- Two of these, one from each end, insulate a stepper motor's stator from its coils: 40,000 a year.
- Datum: stator end face, z = 0, with the stack below it, 55 mm high within 0.25.
- Stator: eight poles 10 wide, every 45 degrees from x. Slots lie between them, from 29.5 mm off the axis at the pole shoe to 37.5 at the yoke, with 2.8 mm mouths.
- Coils: 25 turns of 0.9 mm wire a pole, wound in place by needle through the mouths; they build up 4.8 mm over the end.
- Centre: keep 54 mm diameter free for the end cap's hub.
- End cap: octagonal pocket, 78 across flats, 12 deep.
- At one end a ring board, 1.6 thick, rests at z = 8 and is located by four 1.8 mm holes at radius 29.4, at 45 degrees and quarter turns.
- 48 V, class B heat, UL 94 V-0.

Two of these mouldings replace eight loose slot papers and two end plates, and the same tool serves both ends. PA6-GF30 V0 meets the flame rating.

- Eight liners reach 27.2 mm into the stack. Half the stack is 27.5, so two facing liners stay 0.6 mm apart and cannot meet even in a stack 0.25 low.
- The liners have 0.2 mm play in the slots. Their wall is 1.5 mm at the plate and, with 0.5 degrees of draft on both faces, about 1 mm at the tip. They are open at the slot mouth for the needle.
- The end plate is 1.2 mm thick, so the coils end at z = 6. Fences and a rim 8 mm high keep the wire in and carry the board 2 mm clear of it.
- Four 1.5 mm pins, 2.4 high, pass through the board and stand 0.8 mm proud.

The part in CadQuery (millimetres):

```python
"""Slot insulator. An end plate on z = 0, eight liners that reach to the stack's middle, and fences for the end turns."""

from math import cos, radians, sin, tan
import cadquery as cq

EDGE = 0.3
POCKET_R = 6
MOULD_R = 0.4
POLES = 8
POLE_W, SHOE_BACK, YOKE_FLAT, YOKE_HALF, SLOT_MOUTH, SLOT_R = 10, 29.5, 37.5, 13, 2.8, 0.5
LINER_PLAY, LINER_WALL, LINER_DRAFT, LINER_H = 0.2, 1.5, 0.5, 27.2
END_PLATE_T, END_PLATE_FLAT, END_PLATE_HOLE_D = 1.2, 38.3, 55
FENCE_H, FENCE_T, FENCE_W, FENCE_RADIUS, RIM_T = 8, 1.8, 12, 29.4, 1.3
PIN_D = 1.5
PIN_H = 2.4
POLE_PITCH = 360 / POLES


def turned(point, angle):
    c, s = cos(radians(angle)), sin(radians(angle))
    return (point[0] * c - point[1] * s, point[0] * s + point[1] * c)


def polar(radius, angle):
    return turned((radius, 0), angle)


def around(points, count):
    return [turned(p, k * 360 / count) for k in range(count) for p in points]


def lean(height, angle):
    return height * tan(radians(angle))


PINS = around([polar(FENCE_RADIUS, POLE_PITCH)], 4)


def octagon_corners(flat):
    return around([(flat, lean(flat, POLE_PITCH / 2))], POLES)


def slot_corners(inset=0):
    """A winding slot, lying about the x axis."""
    half_pitch, neck = POLE_PITCH / 2, POLE_W / 2 + inset
    shoe = turned((SHOE_BACK, POLE_W / 2), -half_pitch)[0] + inset
    yoke = turned((YOKE_FLAT, YOKE_HALF), -half_pitch)[0] - inset
    c, s = polar(1, half_pitch)
    on_pole = [((shoe - neck * s) / c, neck), (YOKE_FLAT - inset, neck), (YOKE_FLAT - inset, (yoke - (YOKE_FLAT - inset) * c) / s)]
    half = [turned(p, -half_pitch) for p in on_pole]
    return half + [(x, -y) for x, y in reversed(half)]


def level(z):
    return cq.Workplane("XY", origin=(0, 0, z))


def outline(corners, radius):
    return cq.Sketch().polygon(corners + corners[:1]).vertices().fillet(radius)


# End plate with its rim
pocket = (
    level(FENCE_H)
    .placeSketch(outline(octagon_corners(END_PLATE_FLAT - RIM_T), POCKET_R - RIM_T))
    .extrude(END_PLATE_T - FENCE_H, taper=LINER_DRAFT)
    .faces("<Z").edges().fillet(MOULD_R)
)
insulator = (
    level(0)
    .placeSketch(outline(octagon_corners(END_PLATE_FLAT), POCKET_R))
    .extrude(FENCE_H, taper=LINER_DRAFT)
    .cut(pocket)
    .cut(level(0).circle(END_PLATE_HOLE_D / 2).extrude(FENCE_H))
)

# One liner, the room for the wire in it, and the winding needle's way into it
liner = (
    level(0)
    .placeSketch(outline(slot_corners(LINER_PLAY), 2 * SLOT_R))
    .extrude(-LINER_H, taper=LINER_DRAFT)
)
room_h = LINER_H + 2
room_bottom = END_PLATE_T - room_h
spread = lean(room_h, LINER_DRAFT)
room = (
    level(room_bottom)
    .placeSketch(outline(slot_corners(LINER_PLAY + LINER_WALL - spread), SLOT_R + spread))
    .extrude(room_h, taper=LINER_DRAFT)
)
mouth = (
    cq.Workplane("YZ", origin=(SHOE_BACK - 3, 0, 0))
    .polyline([
        (-SLOT_MOUTH / 2, END_PLATE_T),
        (-SLOT_MOUTH / 2 - spread, room_bottom),
        (SLOT_MOUTH / 2 + spread, room_bottom),
        (SLOT_MOUTH / 2, END_PLATE_T),
    ])
    .close()
    .extrude(6)
)
for k in range(POLES):
    turn = ((0, 0, 0), (0, 0, 1), (k + 0.5) * POLE_PITCH)
    insulator = (
        insulator
        .union(liner.rotate(*turn))
        .cut(room.rotate(*turn))
        .cut(mouth.rotate(*turn))
    )

# Fences, rounded at their roots
fences = (
    level(END_PLATE_T)
    .polarArray(FENCE_RADIUS, 0, 360, POLES)
    .rect(FENCE_T, FENCE_W)
    .extrude(FENCE_H - END_PLATE_T, taper=LINER_DRAFT)
)
insulator = (
    insulator.union(fences)
    .edges()
    .filter(lambda e: abs(e.Center().z - END_PLATE_T) < 0.01 and abs(e.Length() - FENCE_W) < 0.01)
    .fillet(EDGE)
)

# Pins on every other fence
pins = level(FENCE_H).pushPoints(PINS).circle(PIN_D / 2).extrude(PIN_H)
insulator = insulator.union(pins).faces(">Z").edges().chamfer(EDGE)

result = insulator
```
